Rear housing for a submersible pool vacuum, 50,000 a year. It keeps motor, cells and board dry at 3 m, blows pump water backwards and takes the pole's 50 N push, outdoors.

Datum: shaft axis and front mouth; x rearward, z up, y left seen from behind, angles from the top; mm.

- Front cover: face x 0; 2.5 O-ring, mean diameter 107.5; 2.9 screws, radius 61.5, at ±30, ±86, ±142; 2.4 notch in its rim for a key, at 73 on the right seen from behind. Water arrives outside the ring, at the bottom.
- Canister rim: 145 across.
- Pole plug: 30.5 across, 29.4 at its end, x 66.5, axis z 53.5; 6.5 button, x 77.
- Board: x 90, 64 across; screws radius 27, ±50.
- Rear face: knob bore 6.2, on axis, widened to 8.3 next to the wall for a 1.5 O-ring; 2 mm charging pins, y ±3.5, and 3 mm light pipe, y −15, all z −24; 12 mm relief valve, y 21, z −12.
- Latch: 2 mm pin, x 3, z 71.5; spring, x 7.8.

One moulding in ASA, which stands sun, gives skin, dry chamber and pole socket together.

Inside the 2.5 mm skin stands a ring wall, 2.4 mm thick at its end. It stops 1.8 mm behind the mouth, which squeezes the 2.5 mm O-ring by a nominal 28%. The six screw bosses stand outside the ring, so none of the cover's screws enters the dry side. Also outside it, six slots at the bottom lead the pump's water out to the rear.

The rear wall sees about 9 MPa at 3 m (1.25 × 0.029 × 40² / 2.5²). The knob turns on a blind post, so no shaft crosses the wall. The charging pins are moulded in, and a well round them and the light pipe takes potting resin.

The pole socket is 56 mm deep and narrows from 30.9 to 29.8 mm with the plug, which leaves about 0.2 mm all round. The button's hole is dished, for a fingertip to sink it.

The model, in FreeCAD:

```python
"""Housing. Its x runs forward, against the brief's: the mouth is at x = 0 and the rear face at x = -97."""

import math
import FreeCAD as App
import Part
from FreeCAD import Vector

WALL = 2.5
CORNER_R = WALL / 2
X, Y, Z = Vector(1, 0, 0), Vector(0, 1, 0), Vector(0, 0, 1)
PILOT_D = 2.3
BOSS_D = 6
REAR_X, RIM_R, RIM_L, BAND_R, BAND_X = -97, 72.5, 5, 70.4, -13
SKIN_ROWS = [(REAR_X, 40.3, 18.55), (-92, 42.2, 18.65), (-87, 44.1, 18.75), (-80, 46.8, 18.85), (-63, 53.2, 19.1), (-45, 60, 19.4), (-30, 65.3, 19.6),
             (-20, 68, 19.75), (-10, 69.4, 19.9), (0, 70, 20.05)]  # x, radius of body, radius of socket
BLEND_R, FACET_X, FACET_Z = 10, -25, 71  # the facet ends the socket's hump
BELLY_R, BELLY_SLOPE, REAR_ROUND = 38.1, 0.372, 2  # the sunken lower cone
CREASE = [(-104, 39), (-86, 45), (-67, 53), (-50, 61), (-39, 72), (-32, 90), (-28, 110), (-25.5, 128), (-24, 140)]  # x, angle
POLE_Z, SOCKET_X, SOCKET_END, SOCKET_R, SOCKET_BORE = 53.5, -122, -66, 18.2, 30.9
SEAL_R = 53.75
GLAND_L = 1.8
COVER_SCREW_R, COVER_SCREWS = 61.5, (30, 86, 142, 218, 274, 330)  # the outlet lies between the lowest two
CLOCK_R = 62
CLOCK_W = 2
COVER_KEY = 73
OUTLET_X, OUTLET_R, OUTLET_ANGLE, OUTLET_PITCH, OUTLETS = -41, 66.3, 9.4, 10.8, 6
SOCKET_BUTTON_X = -77
BUTTON_D = 6.5
BUTTON_PLAY, DISH_Z, CHANNEL_D, CHANNEL_Z = 0.4, 17.9, 8, 16.6  # heights above the socket's axis
KNOB_GAP = 0.3
POST_D = 6
POST_H = 12
STOP_W = 6
KNOB_LEAD_L = 1.6
POST_STEP_D = 7.8
PORT_Z, PORT_PITCH, PORT_W, PORT_H, PORT_L, PORT_FLOOR, CONTACT_D = -24, 7, 14, 7, 6, 1, 2
LAMP_Y, LAMP_Z, LAMP_D = -15, PORT_Z, 3
WELL_W = 7
WELL_H = 2
VENT_Y, VENT_Z, VENT_D, VENT_STEM, VENT_HOLE_R, VENT_HOLE_D = 21, -12, 12, 3, 3.6, 1.8  # the dry chamber's relief valve
LATCH_X = -3
LATCH_Z = 71.5
LATCH_HOLE = 1.98
LATCH_PIN_L = 32
LATCH_W = 14
LEG_L = 13
CATCH_RIB_R = 1
SPRING_X = -7.8
SPRING_D = 5
SPRING_Z = SEAL_R + 0.3
BOARD_X = REAR_X + 7
BOARD_T = 1.6
BOARD_SCREW_R = 27
BOARD_SCREWS = (50, -50)
COLLAR_BORE_R = 65.3


def plane_at(origin, x_dir, z_dir):
    """The placement of a drawing plane, from its own x and its normal."""
    return App.Placement(origin, App.Rotation(x_dir, z_dir.cross(x_dir), z_dir))


def across(x):
    """The plane square to the body's axis at x; its own axes are y and z."""
    return plane_at(Vector(x, 0, 0), Y, X)


def around(x, radius, angle):
    """The point at a radius from the body's axis, an angle round from the top."""
    return Vector(x, -radius * math.sin(math.radians(angle)), radius * math.cos(math.radians(angle)))


def spoke(x, angle):
    """The plane square to the body's axis at x, with its own x pointing outward at that angle."""
    return plane_at(Vector(x, 0, 0), around(0, 1, angle), X)


def polar(radius, angle):
    return radius * math.cos(math.radians(angle)), radius * math.sin(math.radians(angle))


def rounded_corner(before, corner, after):
    """The start, middle and end of the arc that rounds a corner (x, y, radius)."""
    x, y, radius = corner
    tip = Vector(x, y, 0)
    a = (Vector(before[0], before[1], 0) - tip).normalize()
    b = (Vector(after[0], after[1], 0) - tip).normalize()
    half = a.getAngle(b) / 2
    reach = radius / math.tan(half)
    start, end = tip + a * reach, tip + b * reach
    mid = tip + (a + b).normalize() * (radius / math.sin(half) - radius)
    return [(start.x, start.y), [mid.x, mid.y], (end.x, end.y)]


def outline(plane, points):
    """A closed face; a point given as [x, y] is the middle of an arc between its neighbours, and one given as (x, y, radius) is a rounded corner."""
    path = []
    for k, point in enumerate(points):
        if len(point) == 3:
            path += rounded_corner(points[k - 1], point, points[(k + 1) % len(points)])
        else:
            path.append(point)
    spots = [plane.multVec(Vector(point[0], point[1], 0)) for point in path]
    edges = []
    for k, start in enumerate(path):
        after = (k + 1) % len(path)
        if isinstance(path[after], list):
            edges.append(Part.Arc(spots[k], spots[after], spots[(k + 2) % len(path)]).toShape())
        elif not isinstance(start, list):
            edges.append(Part.LineSegment(spots[k], spots[after]).toShape())
    return Part.Face(Part.Wire(edges))


def loft(faces, ruled=True):
    return Part.makeLoft([face.OuterWire for face in faces], True, ruled, False, 8)


def turn(points, start=Vector(0, 0, 0), way=X):
    """Revolves (along, radius) points about an axis."""
    return outline(plane_at(start, way, way.cross(Y)), points).revolve(start, way, 360)


def peg(start, way, length, d_start, d_end=None):
    """A round peg or hole, tapered if it has two diameters."""
    if d_end is None:
        return Part.makeCylinder(d_start / 2, length, start, way)
    return Part.makeCone(d_start / 2, d_end / 2, length, start, way)


def pilot(start, way, depth, d=PILOT_D):
    """A drafted hole for a thread-forming screw; d holds at half its depth."""
    return peg(start, way, depth, d + 0.011 * depth, d - 0.011 * depth)


def pad(plane, us, vs, height, draft=1.5):
    """A drafted block that stands on a plane and narrows as it rises."""
    lean = abs(height) * math.tan(math.radians(draft))
    (u0, u1), (v0, v1) = sorted(us), sorted(vs)
    return loft([outline(plane * App.Placement(Vector(0, 0, h), App.Rotation()),
                         [(u0 + s, v0 + s), (u1 - s, v0 + s), (u1 - s, v1 - s), (u0 + s, v1 - s)])
                 for h, s in ((0, 0), (height, lean))])


def midpoint(edge):
    return edge.valueAt(edge.getParameterByLength(edge.Length / 2))


def edge_near(shape, *point):
    return min(shape.Edges, key=lambda edge: (midpoint(edge) - Vector(*point)).Length)


def sector(plane, r0, r1, a0, a1):
    mid = (a0 + a1) / 2
    return outline(plane, [polar(r1, a0), list(polar(r1, mid)), polar(r1, a1), polar(r0, a1), list(polar(r0, mid)), polar(r0, a0)])


def saddle(x, body_r, socket_r, blend_r):
    """Section of the housing: the body's circle and the socket's, run together by two blends."""
    a, b = body_r + blend_r, socket_r + blend_r
    z = (a * a - b * b + POLE_Z ** 2) / (2 * POLE_Z)
    centre, pole = Vector(math.sqrt(a * a - z * z), z, 0), Vector(0, POLE_Z, 0)
    low, high = centre * (body_r / a), pole + (centre - pole) * (socket_r / b)
    mid = centre + ((low + high) * 0.5 - centre).normalize() * blend_r
    return outline(across(x), [(low.x, low.y), [mid.x, mid.y], (high.x, high.y), [0, POLE_Z + socket_r], (-high.x, high.y),
                               [-mid.x, mid.y], (-low.x, low.y), [0, -body_r]])


def belly(inset):
    """What the sunken lower cone takes from the housing, behind and under the crease."""
    r = lambda x: BELLY_R + BELLY_SLOPE * (x - REAR_X) - inset
    sections = []
    for y in (-80, -10, 10, 80):
        points = [Vector(x + inset, y, abs(y) / math.tan(math.radians(angle)) + inset) for x, angle in CREASE]
        corners = [points[-1], Vector(points[-1].x + 1.5, y, -110), Vector(-110, y, -110), Vector(-110, y, points[0].z), points[0]]
        crease = Part.BSplineCurve()
        crease.interpolate(Points=points, Parameters=[float(k) for k in range(len(points))])
        sections.append(Part.Wire([crease.toShape()] + [Part.LineSegment(a, b).toShape() for a, b in zip(corners, corners[1:])]))
    flat = r(REAR_X) - REAR_ROUND
    rounded = [(-112, flat), (REAR_X - 0.1, flat), [REAR_X + 0.5, r(REAR_X) - 0.3], (REAR_X + REAR_ROUND, r(REAR_X + REAR_ROUND))]
    sunk = Part.makeLoft(sections, True, True)
    return sunk.cut(turn([(-112, 0), *([(-112, r(-112))] if inset else rounded), (-15, r(-15)), (-15, 0)]))


def housing_room(wall):
    """The inside of the housing, for a wall of that thickness."""
    room = loft([saddle(x, r - wall * (1.07 if x < -20 else 1), s - 1.55 * wall, BLEND_R + wall) for x, r, s in SKIN_ROWS], False)
    room = room.cut(belly(1.07 * wall))
    room = room.cut(Part.makeBox(wall + 1, 160, 160, Vector(REAR_X - 1, -80, -80)))
    return room.cut(peg(Vector(REAR_X, 0, POLE_Z), X, SOCKET_END + wall - REAR_X, SOCKET_BORE + 2 * wall - 0.2, SOCKET_BORE + 2 * wall - 1.2))


def port_outline(x, grow):
    """The charging socket is keyed: square at one end and round at the other."""
    w, h = PORT_W / 2 + grow, PORT_H / 2 + grow
    return outline(across(x), [(-w, PORT_Z - h), (w - h, PORT_Z - h), [w, PORT_Z], (w - h, PORT_Z + h), (-w, PORT_Z + h)])


def button_hole():
    """Its mouth is dished, so that a fingertip sinks the button as far as the channel in the socket."""
    r = (BUTTON_D + BUTTON_PLAY) / 2
    return turn([(14, 0), (14, r - 0.04), (DISH_Z, r), (DISH_Z + 1.5, r + 2), (64, r + 2.6), (64, 0)], Vector(SOCKET_BUTTON_X, 0, POLE_Z), Z)


def outlets():
    """Slots under the band, which blow back along the pole and away from the floor."""
    slots = []
    for k in range(OUTLETS):
        angle, half = 180 + (k - (OUTLETS - 1) / 2) * OUTLET_PITCH, OUTLET_ANGLE / 2
        slots.append(loft([sector(spoke(x, angle), SEAL_R + 2, OUTLET_R - s, s * 0.7 - half, half - s * 0.7) for x, s in ((0, 0), (OUTLET_X, 0.7))]))
    return slots


def well_outline(x, grow):
    """Round the light pipe and both charging pins, inside the rear wall."""
    r, y0, y1 = WELL_W / 2 + grow, LAMP_Y, PORT_PITCH / 2
    return outline(across(x), [(y0, PORT_Z - r), (y1, PORT_Z - r), [y1 + r, PORT_Z], (y1, PORT_Z + r), (y0, PORT_Z + r), [y0 - r, PORT_Z]])


CONTACT_TAIL = BOARD_X + BOARD_T + 1.2 - REAR_X
CHARGE_PIN_PROFILE = [(-5, 0), (-5, CONTACT_D / 2 - 0.2), (-4.7, CONTACT_D / 2), (0.25, CONTACT_D / 2), (0.25, 1.8), (1.25, 1.8), (1.25, CONTACT_D / 2),
                      (CONTACT_TAIL - 0.3, CONTACT_D / 2), (CONTACT_TAIL, CONTACT_D / 2 - 0.2), (CONTACT_TAIL, 0)]
CHARGE_PINS = [turn(CHARGE_PIN_PROFILE, Vector(REAR_X, side * PORT_PITCH / 2, PORT_Z)) for side in (-1, 1)]


def latch_window():
    return pad(App.Placement(Vector(0, 0, 120), App.Rotation()), (SPRING_X - 3.9, 1), (-LATCH_W / 2 - 0.8, LATCH_W / 2 + 0.8), LATCH_Z - 126, draft=0.7)


def spring_seat():
    return peg(Vector(SPRING_X, 0, SPRING_Z), Z, LATCH_Z - SPRING_Z, SPRING_D + 0.3, SPRING_D + 0.8)


def facet():
    profile = [(FACET_X - 3, FACET_Z + 3.6), (FACET_X + 9, FACET_Z), (1, FACET_Z), (1, 120), (FACET_X - 3, 120)]
    return outline(plane_at(Vector(0, -14, 0), X, Vector(0, -1, 0)), profile).extrude(Vector(0, 28, 0))


BACK = Vector(-1, 0, 0)
floor, gland = REAR_X + WALL, -GLAND_L

inside = housing_room(WALL)
inside = inside.makeFillet(CORNER_R, [edge for edge in inside.Edges if abs(midpoint(edge).x - floor) <= 0.1])
# Ring wall of the dry chamber and the bosses of its cover
inside = inside.cut(turn([(gland, SEAL_R - 1.2), (gland, SEAL_R + 1.2), (-66, SEAL_R + 1.8), (-66, SEAL_R - 1.8)]))
# Where the end of the pole socket meets both faces of the ring wall, and the skin above it
cap, r = SOCKET_END + WALL, SOCKET_BORE / 2 - 0.2
for z in (SEAL_R - 2, SEAL_R + 2):
    inside = inside.makeFillet(CORNER_R, [edge_near(inside, cap, 0, z)])
cove = [(cap - 1, r - 2), (cap - 0.1, r - 2), (cap + 0.05, r - 0.05, CORNER_R), (cap + 2, r + 0.1), (cap + 2, r + 1), (cap - 1, r + 1)]
pole = Vector(0, 0, POLE_Z)
inside = inside.cut(outline(plane_at(pole, X, X.cross(around(0, 1, -100))), cove).revolve(pole, X, 200))
for angle in COVER_SCREWS:
    inside = inside.cut(peg(around(0, COVER_SCREW_R, angle), BACK, 40, BOSS_D - 0.2, BOSS_D + 0.6))
inside = inside.cut(pad(spoke(-34, COVER_KEY), (CLOCK_R - 0.4, RIM_R), (-CLOCK_W / 2 - 0.36, CLOCK_W / 2 + 0.36), 34, 0.6))
# Two ribs catch the latch's legs while the canister is off
for side in (-1, 1):
    inside = inside.cut(pad(across(SOCKET_END + 2), (side * (LATCH_W / 2 - 2.6), side * (LATCH_W / 2 + 0.3)),
                            (SEAL_R - 1, LATCH_Z - LEG_L + 2.5), LATCH_X - SOCKET_END - 4.75, 0.6))
inside = inside.makeFillet(CATCH_RIB_R, [edge_near(inside, (SOCKET_END + LATCH_X) / 2, side * y, SEAL_R + 1.2)
                                         for side in (-1, 1) for y in (LATCH_W / 2 - 2.3, LATCH_W / 2)])

housing = loft([saddle(*row, BLEND_R) for row in SKIN_ROWS], False)
housing = housing.fuse(peg(Vector(SOCKET_X, 0, POLE_Z), X, REAR_X - SOCKET_X, 2 * SOCKET_R, 2 * SKIN_ROWS[0][2]))
housing = housing.cut(belly(0)).cut(facet())
housing = housing.fuse(turn([(BAND_X - 2, 60), (BAND_X - 2, BAND_R - 2.4), (BAND_X, BAND_R - 0.2), (-RIM_L - 1, BAND_R),
                             (-RIM_L + 1, RIM_R - 0.1), (0, RIM_R), (0, 60)]))
# Cheeks and pin bosses of the latch
for side in (-1, 1):
    housing = housing.fuse(pad(across(0), (side * LATCH_W / 2, side * (LATCH_W / 2 + 2.8)), (LATCH_Z - 3, LATCH_Z + 3.1), LATCH_X - 6, draft=0.7))
    housing = housing.fuse(pad(across(0), (side * (LATCH_W / 2 + 2), side * (LATCH_PIN_L / 2 + 1)), (LATCH_Z - 3, LATCH_Z + 2.2), LATCH_X - 2.6, draft=0.7))
housing = housing.cut(inside)
housing = housing.cut(turn([(SOCKET_X, 0), (SOCKET_X, SOCKET_BORE / 2 + 0.6), (SOCKET_X + 0.6, SOCKET_BORE / 2),
                            (SOCKET_END, SOCKET_BORE / 2 - 0.55, CORNER_R), (SOCKET_END, 0)], pole))
# The pressed button leaves by a channel along the top of the socket
housing = housing.cut(peg(Vector(SOCKET_BUTTON_X, 0, POLE_Z + CHANNEL_Z - CHANNEL_D / 2), BACK, SOCKET_BUTTON_X - SOCKET_X, CHANNEL_D, CHANNEL_D + 0.8))
for cutter in [button_hole(), latch_window(), spring_seat(), *outlets()]:
    housing = housing.cut(cutter)
housing = housing.fuse(pad(spoke(0, COVER_KEY), (CLOCK_R, COLLAR_BORE_R - 0.4), (-CLOCK_W / 2, CLOCK_W / 2), WALL - 0.2, draft=3))  # clocks the inner cover
housing = housing.cut(peg(Vector(LATCH_X, -20, LATCH_Z), Y, 40, LATCH_HOLE))
for angle in COVER_SCREWS:
    housing = housing.cut(pilot(around(0, COVER_SCREW_R, angle), BACK, 12))
# Blind post and stop of the switch knob; a step on the post keeps the O-ring beyond the knob's lead-in
housing = housing.fuse(peg(Vector(REAR_X, 0, 0), BACK, POST_H, POST_D, POST_D - 0.25))
housing = housing.fuse(peg(Vector(REAR_X, 0, 0), BACK, KNOB_GAP + KNOB_LEAD_L, POST_STEP_D + 0.1, POST_STEP_D))
housing = housing.cut(pilot(Vector(REAR_X - POST_H, 0, 0), X, POST_H - 1))
housing = housing.fuse(pad(across(REAR_X), (-STOP_W / 2, STOP_W / 2), (-10.2, -6.2), -3))
# Charging socket with its moulded-in pins, lamp hole, their potting well and the board's bosses
housing = housing.fuse(loft([port_outline(REAR_X, 1.8), port_outline(REAR_X - PORT_L, 1.7)]))
housing = housing.cut(loft([port_outline(REAR_X - PORT_FLOOR, 0), port_outline(REAR_X - PORT_L, 0.1)]))
housing = housing.fuse(loft([well_outline(floor, 1.4), well_outline(floor + WELL_H, 1.3)]))
housing = housing.cut(well_outline(floor, 0).extrude(Vector(WELL_H, 0, 0)))
for pin in CHARGE_PINS:
    housing = housing.cut(pin)
housing = housing.cut(peg(Vector(REAR_X, LAMP_Y, LAMP_Z), X, WALL, LAMP_D + 0.1))
for angle in BOARD_SCREWS:
    housing = housing.fuse(peg(around(floor, BOARD_SCREW_R, angle), X, BOARD_X - floor, 5, 4.8))
    housing = housing.cut(pilot(around(BOARD_X, BOARD_SCREW_R, angle), BACK, 5.5, 1.75))
# Seat of the relief valve inside a guard rim; the chamber is leak-tested through it before the valve goes in
rim = VENT_D / 2 + 0.8
vent = Vector(REAR_X, VENT_Y, VENT_Z)
housing = housing.fuse(turn([(0, rim), (3, rim + 0.1), (3, rim + 1.4), (0, rim + 1.5)], vent, BACK))
housing = housing.cut(peg(vent, X, WALL, VENT_STEM))
for angle in (0, 90, 180, 270):
    housing = housing.cut(peg(vent + around(0, VENT_HOLE_R, angle), X, WALL, VENT_HOLE_D))

result = housing.removeSplitter()
Part.show(result)
```
